This mount joins a gear motor to a rotary valve and carries both on an upright bulkhead.

- Datum: the bulkhead's front face and the common axis.
- Bulkhead: 1.5 mm sheet; 37 mm hole; three 3.4 mm holes evenly on a 43 mm circle, one straight above the axis, screws from behind.
- Motor, from behind: 36 mm across, 22 mm boss, four M3 threads 7 mm deep on a 28 mm circle, 3 N m.
- Coupling: 20 mm across, with a set screw 13 mm forward that must be reached from the side.
- Valve body: 39.96 mm across, its rear shoulder 35 mm forward. A 26 mm tail reaches back to 29 mm.
- The valve's stop pin sweeps a 16 mm radius, 31.5 mm forward. Two M5 x 0.5 sensors must see its end at 30° and 90°, from 0.5 mm away.
- The body has to resist the motor's full torque and come out for service.
- Room: 52 mm across. Yearly need: 400.

Motor and valve must share one axis, so the mount is a turned tube. The 40 mm valve seat, the 35 mm bore and the 22 mm boss hole are all bored from the front in one chucking. Aluminium 6061, anodised black, is stiff enough at this wall.

It is 50 mm outside, which leaves 7.5 mm round the bore: room for the bulkhead's three M3 threads and enough length for the sensors' threads. The pin clears the bore by 1.5 mm, and each sensor's tip stands 1 mm into it.

The floor is 5 mm thick, so an M3 x 10 screw enters the motor by 5 mm. The valve seat is 9 mm deep. Two M4 set screws hold the body there against 3,000 / 20 = 150 N at its rim. The stop's torque returns to the motor through this part and doesn't load the bulkhead. A 6 mm side hole admits the key for the coupling.

CAD program (CadQuery, mm):

```python
"""Valve mount.

Z runs forward along the common axis; z = 0 is 65 mm in front of the bulkhead's front face.
Seen from the front, X points right and Y up; angles run from X toward Y.
"""

from math import cos, radians, sin
import cadquery as cq

CHASSIS = 1.5
VALVE_R = 20
MOUNT_END = -65
STOP_Z = -33.5
BODY_STEP, STOP_ANGLES = -30, (30, 90)  # the stop pin in load and in inject
COUPLING_SCREW_Z = -52
PITCH = {3: 0.5}


def polar(r, angle, z=0):
    return r * cos(radians(angle)), r * sin(radians(angle)), z


VALVE_SENSORS = [(16.5, a, STOP_Z) for a in STOP_ANGLES]  # see the stop pin's end
MOUNT_SCREWS = [polar(21.5, a) for a in (90, 210, 330)]
GEAR_HOLES = [polar(14, 45 + 90 * k) for k in range(4)]
MOUNT_GRUBS = [(VALVE_R, a, -26) for a in (0, 90)]


def tap(body, points, d, depth):
    """A blind thread with its core hole."""
    holes = cq.Workplane("XY", origin=(0, 0, MOUNT_END - CHASSIS)).pushPoints(points)
    thread = holes.circle(d / 2).extrude(depth)
    core = holes.circle(round(d - PITCH[d], 1) / 2).extrude(depth + 3 * PITCH[d])
    return body.cut(thread).cut(core)


def tap_out(body, tips, d, length=12):
    """The thread of a set screw, outward from just inside its tip."""
    for r, angle, z in tips:
        plane = cq.Plane(origin=polar(r - 2, angle, z), xDir=(0, 0, 1), normal=polar(1, angle))
        body = body.cut(cq.Workplane(plane).circle(d / 2).extrude(length))
    return body


def valve_mount_blank():
    return (
        cq.Workplane("XZ")
        .polyline([
            (11, MOUNT_END), (25, MOUNT_END), (25, -21), (VALVE_R, -21),
            (VALVE_R, BODY_STEP), (17.5, BODY_STEP), (17.5, MOUNT_END + 5), (11, MOUNT_END + 5),
        ])
        .close()
        .revolve(360, (0, 0, 0), (0, 1, 0))
    )


gear_screws = (
    cq.Workplane("XY", origin=(0, 0, MOUNT_END + 5))
    .pushPoints(GEAR_HOLES)
    .circle(3.2 / 2)
    .extrude(-8)
)
key_hole = cq.Workplane("YZ", origin=(26, 0, COUPLING_SCREW_Z)).circle(6 / 2).extrude(-12)

mount = valve_mount_blank().cut(gear_screws)
mount = tap(mount, MOUNT_SCREWS, 3, 9)
mount = tap_out(mount, MOUNT_GRUBS, 4)
mount = tap_out(mount, VALVE_SENSORS, 5)
mount = mount.cut(key_hole)  # key reaches the coupling

result = mount
```
